- Closes the top of a lifting cylinder, guides its rod and stops its piston.
- Datum: the barrel's top rim, z = 0 upward, on the axis. Barrel 127 mm outside, bore 120 mm with a lead-in 1 mm wide and 2 mm deep.
- Four M8 tie rods at x, y = ±54 mm, with 16 mm washers and nuts drawn to 6 N m.
- A flat guard stands at y = -64 mm.
- Rod bush: 30 mm seat on the axis.
- The piston's stop, a ring 33 to 37 mm across, strikes at z = -2 with up to 1.7 kN.
- Return spring: 59 mm outside, 3.6 mm wire, 225 N, end at z = +1.
- M8 x 1 switch at (-15, -36).
- The room below must breathe through a 20 x 1.5 mm strainer, held by a 40 mm cap at (0, 39) with two M4 screws 28 mm apart.
- Indoors, dusty. 200 a year.

The stop's 1.7 kN pushes the middle up while the tie rods hold the corners, so this is a plate in bending. S355 plate, cut and then milled, suits it.

The plate is 6 mm thick, with a 2 mm spigot below that brings the stop's face to z = -2. The weakest ring is the spring's groove, where 5 mm remains, and 3.5 mm at one spot under the strainer. Taken as 5 mm thick throughout, with its bush hole and held all round at the rods, the plate sees about 2.3 x 1700 / 5² = 156 MPa from the stop.

The tie nuts bend it the same way. Each pulls about 6000 / (0.2 x 8) = 3750 N, 13 mm outside the barrel's rim. Of these 15 kN the stop takes 1.7; the other 13.3 bear on the rim and add about 0.35 x 13300 / 5² = 186 MPa at the bush hole. That makes 342 MPa, just under S355's 355, but the plate is 8 mm thick at that hole, which brings it down to 342 x (5/8)² = 134 MPa. The groove is worse: about 100 MPa from the stop and 126 from the nuts, 226 together, under two thirds of yield where 5 mm remains.

The worst place is the 3.5 mm spot under the strainer. By the same sum it sees 226 x (5/3.5)² = 461 MPa, over yield. It is only 10 mm long and the thicker metal beside it takes a share, but nothing here shows that this is enough. So the plate as drawn is too thin: it must be 8 mm thick, with the 2 mm added on top. The spot then keeps 5.5 mm and sees about 226 x (5/5.5)² = 187 MPa.

The 170 mm diameter just holds the washers, whose far edges lie 84.4 mm out. A flat at y = -63.5 mm clears the guard.

The 119.8 mm spigot reaches the end of the barrel's lead-in and centres the cover there. Spigot, spring groove and bush seat are milled in one set-up, so the rod stays in line with the bore. A 14 mm vent has a shallow seat for the strainer on top.

CAD program (CadQuery, mm):

```python
"""Cover."""

import math

import cadquery as cq

CLEAR = {3: 3.4, 4: 4.5, 5: 5.5, 6: 6.6, 8: 9, 10: 11}
STRAINER_T = 1.5
STRAINER_SEAT = 19.9
BARREL_D = 127
SPIGOT_D = 119.8
COVER_SPIGOT = 2
COVER_D, COVER_T, COVER_FLAT = 170, 6, BARREL_D / 2
TIE_XY = 54
BUSH_D = 30
CAP_Y = 39
CAP_SCREW_X = 14
VENT_D = 14
RETURN_WIRE = 3.6
RETURN_D = 59
RETURN_GROOVE_W = 6
RETURN_SINK = 1
RETURN_GROOVE_R = (RETURN_D - RETURN_WIRE) / 2
SWITCH_AT = (-15, -36)
SWITCH_THREAD = (8, 1)


def cover_outline():
    x = math.sqrt((COVER_D / 2) ** 2 - COVER_FLAT**2)
    return (
        cq.Workplane("XY")
        .moveTo(-x, -COVER_FLAT)
        .threePointArc((0, COVER_D / 2), (x, -COVER_FLAT))
        .close()
    )


spigot = cq.Workplane("XY").circle(SPIGOT_D / 2).extrude(-COVER_SPIGOT)

# seat of the return spring
groove = (
    cq.Workplane("XY", origin=(0, 0, RETURN_SINK))
    .circle(RETURN_GROOVE_R + RETURN_GROOVE_W / 2)
    .circle(RETURN_GROOVE_R - RETURN_GROOVE_W / 2)
    .extrude(-COVER_SPIGOT - RETURN_SINK)
)

result = (
    cover_outline()
    .extrude(COVER_T)
    .union(spigot)
    .cut(groove)
    .faces(">Z")
    .workplane(origin=(0, 0, 0))
    .hole(BUSH_D)
    .pushPoints([SWITCH_AT])
    .hole(SWITCH_THREAD[0])
    .pushPoints([(i * TIE_XY, j * TIE_XY) for j in (-1, 1) for i in (-1, 1)])
    .hole(CLEAR[8])
    .pushPoints([(-CAP_SCREW_X, CAP_Y), (CAP_SCREW_X, CAP_Y)])
    .hole(4)
    .pushPoints([(0, CAP_Y)])  # the cap keeps the strainer in its seat
    .cboreHole(VENT_D, STRAINER_SEAT, STRAINER_T)
)
```
